The ratchet spring of a lopper needs a fixed anchor between two sheet covers.

Datum: the middle plane between the covers, on the anchor's axis.

- Back cover: 1.5 mm sheet, inner face at -5.5 mm, hole 3.2 mm. The anchor is fixed here first.
- Front cover: 1.5 mm sheet, inner face at +5.5 mm, hole 5.7 mm. It goes on last, must slip over the anchor, and has to come off for service.
- Spring: 0.5 mm wire, with an open hook of 4.1 mm inside diameter, pulling on the middle plane with up to 10 N. It must not slip off while the front is open.
- The lever's edge is 7.5 mm from the axis.
- Outdoor use, 50,000 a year.

Only one end can be fixed for good, because the front cover has to lift off. So the anchor is a shouldered rivet, cold headed in soft C10C and zinc plated. Its 3 mm tail passes through the back cover and is riveted to 4.5 mm across.

A 4 mm shank fills the spring's hook and seats on the back sheet. The 5.5 mm head is too big for the hook to slip over. Its straight rim is 2 mm deep, so it fills the front cover's thickness and reaches 0.5 mm below; the low dome above it leads the cover on. The front sheet then steadies the free end.

Even before that, 10 N at 5.5 mm above the back sheet gives 55 N·mm, only about 21 MPa in the tail. Soft steel is ample.

CAD program (OpenSCAD, mm):

```openscad
// Cover rivet. The spring's anchor, set in the back cover alone; the front cover slips over its head and steadies it.
//
// Z = 0 is the front cover's outer face, 7 mm above the brief's datum; the front is up.

$fn = 96;

COVER_T = 1.5;
COVER_H = 7;
ANCHOR_HEAD = [5.5, 1.2];
ANCHOR_D = 4;
ANCHOR_TAIL = 3;
ANCHOR_SET = [4.5, 1.2];
ANCHOR_RIM = 2;

across = ANCHOR_HEAD[0];
height = ANCHOR_HEAD[1];
radius = (pow(across, 2) / 4 + pow(height, 2)) / (2 * height);
dome_start = atan2(radius - height, across / 2);
dome_steps = 24;

shoulder = COVER_T - 2 * COVER_H;
back = -2 * COVER_H;

module rivet() {
    rotate_extrude()
        polygon(concat(
            [
                [0, back - ANCHOR_SET[1]],
                [ANCHOR_SET[0] / 2, back - ANCHOR_SET[1]],
                [ANCHOR_SET[0] / 2, back],
                [ANCHOR_TAIL / 2, back],
                [ANCHOR_TAIL / 2, shoulder],
                [ANCHOR_D / 2, shoulder],
                [ANCHOR_D / 2, -ANCHOR_RIM],
                [across / 2, -ANCHOR_RIM]
            ],
            // domed head, from the rim up to the axis
            [
                for (i = [0 : dome_steps])
                    let (a = dome_start + (90 - dome_start) * i / dome_steps)
                        [radius * cos(a), height - radius + radius * sin(a)]
            ]
        ));
}

rivet();
```
